The breaker hangs from a cross arm by four swinging eye bolts. Each needs a pivot, and the hoist needs four lifting points in the same places. One part shall do both.
- The pivot passes a U-shaped saddle, 34 mm over its two 4 mm legs, with 10.5 mm holes. Between the legs sits the bolt's eye, 24 mm wide, also bored 10.5 mm. The bolt swings through up to 110 degrees.
- The lifting point lies on one side of the saddle. A sling's eye must go on by hand and stay on when the sling is slack.
- The lift is rated 3,000 N over four points. Assume that only two carry it: 1,500 N each, upward.
- From the pivot's axis, the hanger's bridge lies 33 mm below, and the side of the cross arm 9.5 mm away.
- Outdoors, -30 to +40 °C.
- We need 4,000 a year.

Pivot and lifting eye are one 10 mm rod. The straight part passes saddle and bolt and ends in an M10 thread for two nuts locked against each other. The other end dips and turns on round into a closed eye 26 mm wide inside. Its tip ends 1.7 mm short of the shank, so a 6 mm rope can't slip out, taut or slack. The bends lie in one upright plane, which keeps the eye clear of the cross arm. The eye clears the bridge by 8.5 mm.

An open hook wouldn't be safe to lift by. The sling pulls upward, and a bowl that keeps a slack sling opens upward too: a taut sling would bear under the rod at its lowest point, and could ride up and off the tip unless the pin happened to turn over in its holes first. The closed eye holds whichever way the pin turns.

A strop of 6 mm wire rope is threaded through the eye. A shackle, closed by hand, joins the strop's two loops to the sling, above the cross arm, as it has no room beside it: the rod passes the arm 4.5 mm away. The eye leans out 6 degrees, and its top then stands 6.2 mm from the arm, which lets the rope through. Its lower half is free to swing in, as the arm rests on the saddle, 17 mm above the pivot's axis.

The strop is asked of the hanger's designer: one for each pin, 500 mm long over its loops, which have no thimbles, so that they pass the eye. Doubled, it reaches about 250 mm above the pivot; the top of the 85 mm arm lies 102 mm above it.

The eye's middle lies 30 mm outside the saddle. At 1,500 N the rod bends at the saddle with 1,500 x 30 / 98 = 459 MPa. The eye's outer side, 18 mm from the rope, bends less, with 1,500 x 18 / 98 = 276 MPa, so the tip needn't be welded to the shank. Mild steel of 235 MPa would yield at about 770 N. So the pin is 42CrMo4, tempered to 900 MPa, which yields at about 3 kN.

The rod is threaded and bent while soft, then quenched and tempered, as it would be hard to bend afterwards. Zinc plating protects it outdoors.

The part in FreeCAD (millimetres):

```python
"""Hook pin. A swing bolt's pivot along x: threaded M10 at one end, bent into a closed lifting eye at the other. Tempered to 900 MPa, one eye yields at 3 kN. The origin lies on the pivot's axis in the saddle's middle, and y is up."""

import math

import FreeCAD as App
import Part
from FreeCAD import Vector

SADDLE_W = 34
HOOK_PIN_D = 10
HOOK_PIN_OUT = 50
HOOK_SHANK, HOOK_BENDS = HOOK_PIN_OUT + SADDLE_W / 2 - 2, ((15, -50, 10), (18, 300, 2))  # radius, angle, and the straight that follows; the tip ends 1.7 short of the shank

Z = Vector(0, 0, 1)

start = Vector(-HOOK_PIN_OUT, 0, 0)
direction = Vector(1, 0, 0)
point = start + direction * HOOK_SHANK
path = [Part.makeLine(start, point)]
for radius, angle, length in HOOK_BENDS:
    centre = point + Z.cross(direction) * math.copysign(radius, angle)
    arm = point - centre
    middle = centre + App.Rotation(Z, angle / 2).multVec(arm)
    end = centre + App.Rotation(Z, angle).multVec(arm)
    path.append(Part.Arc(point, middle, end).toShape())
    direction = App.Rotation(Z, angle).multVec(direction)
    point = end + direction * length
    path.append(Part.makeLine(end, point))

profile = Part.Wire(Part.makeCircle(HOOK_PIN_D / 2, start, Vector(1, 0, 0)))
pin = Part.Wire(path).makePipeShell([profile], True, False)

result = pin
Part.show(result)
```
